The piston rod of a gripper has to pull two finger holders at once. This part joins them. Measure from the centre of the rod's end face, forward being away from the cylinder.

- Rod: 8 mm diameter, tapped M4, 8 mm deep. The screw head is 7 mm across.
- Two upright pivot pins stand 21 mm to each side and 7 mm forward. Each has a 5 mm seat ending under a collar at 7.7 mm above centre, and a 4.5 mm seat between 5.8 and 7.7 mm below centre. Both seats are 0.04 mm oversize, to be pressed into this part.
- Gripping loads each pin with up to 95 N forward and 92 N outward.
- The holders' plates swing on these pins. Their inner faces are 9 mm above and below centre, and they reach 7 mm round each pin.
- The finger's root between those plates comes within 6.6 mm of the pin axis.
- A soft stop ring, 19 mm across, lands on the back round the rod.
- 1,000 a year, for a dry hall.

Everything near the pins must fit between plates 18 mm apart, while the middle has to resist bending and back up a 19 mm ring. So the web is 20 mm high in the middle, and its corners fall away from 12.3 mm outward to pass between the plates.

It is laser-cut from 1.9 mm stainless 304 and folded into four ears. At the edge of the screw head the stress is 95 × 17.5 / (20 × 1.9² / 6) = 138 MPa, against about 210 MPa proof. The outward load on the pins relieves this.

The ears have a 4.5 mm radius round the pins, which leaves 2.1 mm to the finger's root. Relief slots beside them, 1.9 mm wide, free the folds. Each pair is reamed in line, 5 mm above and 4.5 mm below, so that the lower seat of the stepped pin passes the upper ear freely. A 4.2 mm hole takes the rod screw.

CAD program (CadQuery, mm):

```python
"""Crosshead. The origin is the centre of the rod's end face; +Z points forward and +Y up."""

import math
import cadquery as cq

EDGE = 0.3  # lead-ins and broken edges
SHEET = 1.9
BEND_R = SHEET
CROSS_HIGH, CROSS_SHOULDER, CROSS_SLOPE, CROSS_ROUND = 20, 12.3, 35, 3
CROSS_EAR = (17, 25)
CROSS_RELIEF = SHEET
CROSS_REACH = 7  # from the crosshead's back to its pivots
CROSS_HOLE = 4.2
EAR_R = 4.5
B_SPAN = 42
BEARING_WIDE = 3
FLANGE_THICK = 0.8
PIN_SEAT, COLLAR_SEAT = 4.5, 5  # reamed: the first in the lower ears, the second in the upper ears
COLLAR_THICK = 1
FINGER_DEEP = 18
CHEEK_Z = FINGER_DEEP / 2
CHEEK_BEARING_Z = CHEEK_Z + SHEET + FLANGE_THICK - BEARING_WIDE
CROSS_EAR_Z = CHEEK_BEARING_Z - COLLAR_THICK - SHEET


def bracket_web(high, shoulder, slope, round_, ear, relief, ear_z):
    """A bracket's flat middle: full height to the shoulders, then falling to a relief slot beside each ear."""
    slot, bend = ear[0] - relief, ear_z - BEND_R
    corner = high / 2 - (slot - shoulder) * math.tan(math.radians(slope))
    floor = bend - SHEET / 2 + relief / 2 - 0.1
    return (
        cq.Workplane("XY")
        .moveTo(ear[0], floor)
        .lineTo(ear[0], bend)
        .lineTo(ear[1], bend)
        .lineTo(ear[1], 0)
        .lineTo(0, 0)
        .lineTo(0, high / 2)
        .lineTo(shoulder, high / 2)
        .lineTo(slot, corner)
        .lineTo(slot, floor)
        .threePointArc((slot + relief / 2, floor - relief / 2), (ear[0], floor))
        .close()
        .extrude(SHEET)
        .edges("|Z")
        .edges(cq.selectors.NearestToPointSelector((shoulder, high / 2, SHEET / 2)))
        .fillet(round_)
        .edges("|Z")
        .edges(cq.selectors.NearestToPointSelector((slot, corner, SHEET / 2)))
        .fillet(SHEET / 2)
        .mirror("XZ", union=True)
        .mirror("YZ", union=True)
    )


def ear_outline(ear, x, reach):
    """An ear beyond its bend; its second coordinate is the height above the bracket's back."""
    start = BEND_R + SHEET
    return (
        cq.Sketch()
        .push([(x, reach)])
        .circle(EAR_R)
        .reset()
        .polygon([(ear[0], start), (ear[1], start), (x + EAR_R, reach), (ear[0], reach), (ear[0], start)])
        .push([(x, start - EAR_R / 2)])
        .rect(4 * EAR_R, EAR_R, mode="s")
        .reset()
        .clean()
    )


def folded_ears(ear, x, reach, ear_z):
    """Four ears with their bends; each pair is reamed in line for a stepped pin."""
    bend, outer = ear_z - BEND_R, BEND_R + SHEET
    diagonal = math.sqrt(0.5)
    bends = (
        cq.Workplane("YZ", origin=(ear[0], 0, 0))
        .moveTo(bend, 0)
        .threePointArc((bend + outer * diagonal, outer - outer * diagonal), (bend + outer, outer))
        .lineTo(bend + BEND_R, outer)
        .threePointArc((bend + BEND_R * diagonal, outer - BEND_R * diagonal), (bend, SHEET))
        .close()
        .extrude(ear[1] - ear[0])
    )
    flats = (
        cq.Workplane("XZ", origin=(0, ear_z + SHEET, 0))
        .placeSketch(ear_outline(ear, x, reach))
        .extrude(SHEET)
    )
    return (
        bends.union(flats)
        .mirror("XZ", union=True)
        .copyWorkplane(cq.Workplane("ZX", origin=(0, ear_z + SHEET, 0)))
        .pushPoints([(reach, x)])
        .hole(PIN_SEAT)
        .pushPoints([(reach, x)])
        .cskHole(COLLAR_SEAT, COLLAR_SEAT + 2 * EDGE, 90, depth=SHEET)
        .mirror("YZ", union=True)
    )


CROSS_EARS = dict(ear=CROSS_EAR, x=B_SPAN / 2, reach=CROSS_REACH, ear_z=CROSS_EAR_Z)


def crosshead_web():
    web = bracket_web(CROSS_HIGH, CROSS_SHOULDER, CROSS_SLOPE, CROSS_ROUND, CROSS_EAR, CROSS_RELIEF, CROSS_EAR_Z)
    return web.cut(cq.Workplane("XY").circle(CROSS_HOLE / 2).extrude(SHEET))


result = crosshead_web().union(folded_ears(**CROSS_EARS))
```
